Along each side of a flooded underwater hull runs a rail, and above it a narrow space stays empty. It should give lift, using one kind of block in all bays but the foremost.

Section, from the hull's axis, outward and up:

- Rail: top face at height 50, from 294 to 334 outward.
- Corner plates and cables lie inboard of 294.
- Skin: inside radius 339.
- A lengthwise bar overhead; its lowest corner is at height 154.
- Clear bay lengths between the ribs: 304, 691, 304 and 846 mm on each side.
- Depth 300 m: 3 MPa all round.
- The blocks go in from the side before the skin is fitted, and are glued to the rail, as they would float off it.
- 84 blocks a year.

One length must suit four bays. At 280 mm, one block fits in 304, two in 691 and three in 846, with 4 mm to spare in the longest when they stand 1 mm apart. That makes seven a side.

The material is closed-cell subsea foam of 250 kg/m³, which stands the 3 MPa.

The block sits on the rail, 38 mm wide at its foot and 8 at its top, and 97 high. It stops 7 mm below the bar overhead and stays 2 mm outboard of the corner plates. The side toward the skin follows the hull in three flats and not a curve. Flats are quick to mill along the length, and the lost volume is slight.

Each block holds 0.68 litre and lifts about 0.5 kg.

The part in build123d (millimetres):

```python
"""Rail foam. Lies on a rail, under the stringer."""

import math
from build123d import *

HULL_R = 350
SKIN = 11  # as stiff as 6 of glass-epoxy
RAIL_Y = 294
RAIL_H = 100
FOAM_R = HULL_R - SKIN - 0.1
RAIL_FOAM_L, RAIL_FOAM_TOP = 280, 147
RAIL_FOAM_SECTION = [(RAIL_Y + 2, RAIL_H / 2), *((round(math.sqrt((FOAM_R - 1.5) ** 2 - z * z)), z) for z in (RAIL_H / 2, 88, 120, RAIL_FOAM_TOP)), (RAIL_Y + 2, RAIL_FOAM_TOP)]

with BuildPart() as foam:
    with BuildSketch():
        Polygon(*RAIL_FOAM_SECTION, align=None)
    extrude(amount=RAIL_FOAM_L / 2, both=True)

result = foam.part
```
